- The visible top of a robotic mower's front body; it hides the sealed shell below and carries a trim piece.
- Datum: x from the mid-plane, y forward from the drive axle, z from the floor, in mm.
- Shell: T-shaped deck, 174 wide from y 88 to 303, then 424 wide to y 376, narrowing to y 401. It is crowned to a radius of 2,067, highest (z 208.6) at y 130.
- A plinth of 97 × 160 rises through the deck from y 90 to 251, with corner radii of 26 behind and 48 in front.
- Screws of 3.9 come up through six 10 mm cups at (±68, 112), (±60, 290) and (±108, 368), with floors at z 196, 190 and 181. They reach 10 above those floors.
- Trim: four screw bosses at (±50, 96) at z 222.4 and (±50, 318) at z 214.2, screwed from below.
- The rear body's wall stands behind y 61 here and rolls 10° each way against this one.
- Sun, rain, hosing, handling. 4,000 a year.

The cover needs a good surface and no visible screws; the shell below does the sealing. It is therefore a shallow lid of 3 mm ASA, injection moulded in a polished tool and lacquered.

Its top follows the deck's crown, and its rim reaches 13 mm down, ending 0.4 mm above the deck so that it never rocks on it. The sides have 1.5° of draft and the top edge a 3.5 mm radius. The back edge lies at y 78, clear of the rolling rear body; a nose runs forward to y 424.

Six bosses, 23 to 24 mm tall, stand in the shell's cups and take the screws from below. At the roots their walls are 2.8 mm thick, 93% of the skin, where a gloss face allows about 60%. Under a plain skin, with the cored holes ending 3 mm below the surface, the largest ball that fits into a root would measure (3² + 1.4²) / 3 = 3.7 mm, and sink marks would show wherever the trim doesn't cover them. A ring 1 mm deep and 2 mm wide is therefore sunk into the skin's underside round each root, and the cored holes stop 2 mm under the surface. That ball is then (2² + 1.4²) / 2 = 3.0 mm, no thicker than the skin. Four pads stand 0.7 mm proud, so the trim bears on them alone. The opening clears the plinth all round. A groove 1.2 mm wide runs round the top, and each wing has a small slot.

CAD program (CadQuery, mm):

```python
"""Front cover; y runs backward here, so the brief's y 78 is y -78."""

from math import cos, radians, tan
import cadquery as cq

SIDES = (1, -1)
UP = cq.Vector(0, 0, 1)
SKIN = 3  # wall of the covers
CORNER = 1.5
BOSS_D, PILOT_D, CLEAR_D = 8.5, 3.1, 4.4  # for 3.9 thread-forming screws
RELIEF_D, RELIEF_DEPTH = 12.8, 1  # a ring sunk into the skin round each screw boss, 2 wide at the root, against sink marks
COVER = [(87.5, -78, 8), (87.5, -303, 62), (213, -303, 34), (213, -376.5, 30), (68, -402, 14), (55, -424, 12)]
COVER_CROWN, BAND_H = (-130, 222, 2080), 13  # y and z of the summit, radius
CAP = [(49, -90, 26), (49, -251, 48)]
FRONT_WELLS = [(68, -112, 193), (60, -290, 187), (108, -368, 178)]  # x, y, and the height 3 under each cup's floor
WING_SLOT = (204, 205.6, -344, -337)
SPINE_BOSSES = [(50, -96), (50, -318)]


def both(half):
    """A symmetric outline, anticlockwise, from the corners of its +x half."""
    return [*((-x, y, r) for x, y, r in half), *reversed(half)]


def outline(corners, inset=0, w=0):
    """A closed wire at height w through corners (u, v, radius), moved inward by inset."""
    spots, bends = [cq.Vector(u, v, 0) for u, v, _ in corners], []
    for k, (_, _, r) in enumerate(corners):
        come = (spots[k] - spots[k - 1]).normalized()
        go = (spots[(k + 1) % len(spots)] - spots[k]).normalized()
        tip = spots[k] + UP.cross(come + go) * (inset / (1 + come.dot(go)))
        r -= inset if come.cross(go).z > 0 else -inset
        half = come.getAngle(go) / 2
        bend = (
            tip - come * (r * tan(half)),
            tip + (go - come).normalized() * (r / cos(half) - r),
            tip + go * (r * tan(half)),
        )
        bends.append([(p.x, p.y) for p in bend])
    start, middle, end = bends[0]
    wire = cq.Workplane("XY", origin=(0, 0, w)).moveTo(*start).threePointArc(middle, end)
    for start, middle, end in bends[1:]:
        wire = wire.lineTo(*start).threePointArc(middle, end)
    return wire.close()


def drafted(corners, w0, w1, draft=1, inset=0):
    """The outline at w0, extruded to w1 and narrowing that way by the draft."""
    if not draft:
        return outline(corners, inset, w0).extrude(w1 - w0)
    foot = outline(corners, inset, w0).val()
    head = outline(corners, inset + (w1 - w0) * tan(radians(draft)), w1).val()
    return cq.Workplane(obj=cq.Solid.makeLoft([foot, head], True))


def post(u, v, w0, w1, d, draft=0.6):
    """A round boss or core pin, d across at w0 and narrowing toward w1."""
    long = w1 - w0
    return cq.Workplane(
        obj=cq.Solid.makeCone(d / 2, d / 2 - long * tan(radians(draft)), long, cq.Vector(u, v, w0), UP)
    )


def pilot(u, v, w0, w1, d=PILOT_D):
    """The cored hole for a thread-forming screw that enters at w0."""
    return post(u, v, w0, w1, d + 0.1, 0.55)


def level(crown, y, drop=0):
    """The height of a crowned top at y."""
    summit_y, summit_z, r = crown
    return summit_z - r + ((r - drop) ** 2 - (y - summit_y) ** 2) ** 0.5


def under(crown, drop=0):
    """All that lies under a crowned top, lowered by drop."""
    a, b, c = [(y, level(crown, y, drop)) for y in (-480, -250, -20)]
    return (
        cq.Workplane("YZ", origin=(-300, 0, 0))
        .moveTo(*a)
        .threePointArc(b, c)
        .lineTo(c[0], 0)
        .lineTo(a[0], 0)
        .close()
        .extrude(600)
    )


def paired(spots):
    return [(s * x, *rest) for s in SIDES for x, *rest in spots]


def cover_form(inset=0):
    """The body of the cover with the rim of its top rounded."""
    return (
        drafted(both(COVER), 180, 230, 1.5, inset - 0.5)
        .intersect(under(COVER_CROWN, inset))
        .faces(">Z")
        .edges()
        .fillet(max(3.5 - inset, CORNER))
    )


def spine_seat(y):
    """The height of the pad on the cover on which a boss of the spine stands."""
    return round(level(COVER_CROWN, y) + 0.7, 1)


cover = cover_form().cut(cover_form(SKIN)).cut(under(COVER_CROWN, BAND_H))

# groove round the top
groove = (
    drafted(both(COVER), 180, 230, 0, 4.5)
    .cut(drafted(both(COVER), 180, 230, 0, 5.7))
    .cut(under(COVER_CROWN, 0.6))
)
cover = cover.cut(groove)

x0, x1, y0, y1 = WING_SLOT
wing_slots = (
    cq.Workplane("XY", origin=(0, 0, 205))
    .pushPoints(paired([((x0 + x1) / 2, (y0 + y1) / 2)]))
    .rect(x1 - x0, y1 - y0)
    .extrude(15)
)
cover = cover.cut(drafted(both(CAP), 200, 230, 0, -0.4)).cut(wing_slots)

for x, y, top in paired(FRONT_WELLS):
    cover = (
        cover.cut(post(x, y, top + SKIN, 230, RELIEF_D).intersect(under(COVER_CROWN, SKIN - RELIEF_DEPTH)))
        .union(post(x, y, top + SKIN, 230, BOSS_D - 0.7, -0.6).intersect(under(COVER_CROWN, SKIN / 2)))
        .cut(pilot(x, y, top, 230).intersect(under(COVER_CROWN, SKIN - RELIEF_DEPTH)))
    )

for x, y in SPINE_BOSSES:
    seat = spine_seat(y)
    pads = cq.Workplane("XY", origin=(0, 0, seat)).pushPoints(paired([(x, y)])).circle(9 / 2).extrude(-4.4)
    holes = cq.Workplane("XY", origin=(0, 0, seat + 1)).pushPoints(paired([(x, y)])).circle(CLEAR_D / 2).extrude(-7)
    cover = cover.union(pads).cut(holes)

result = cover
```
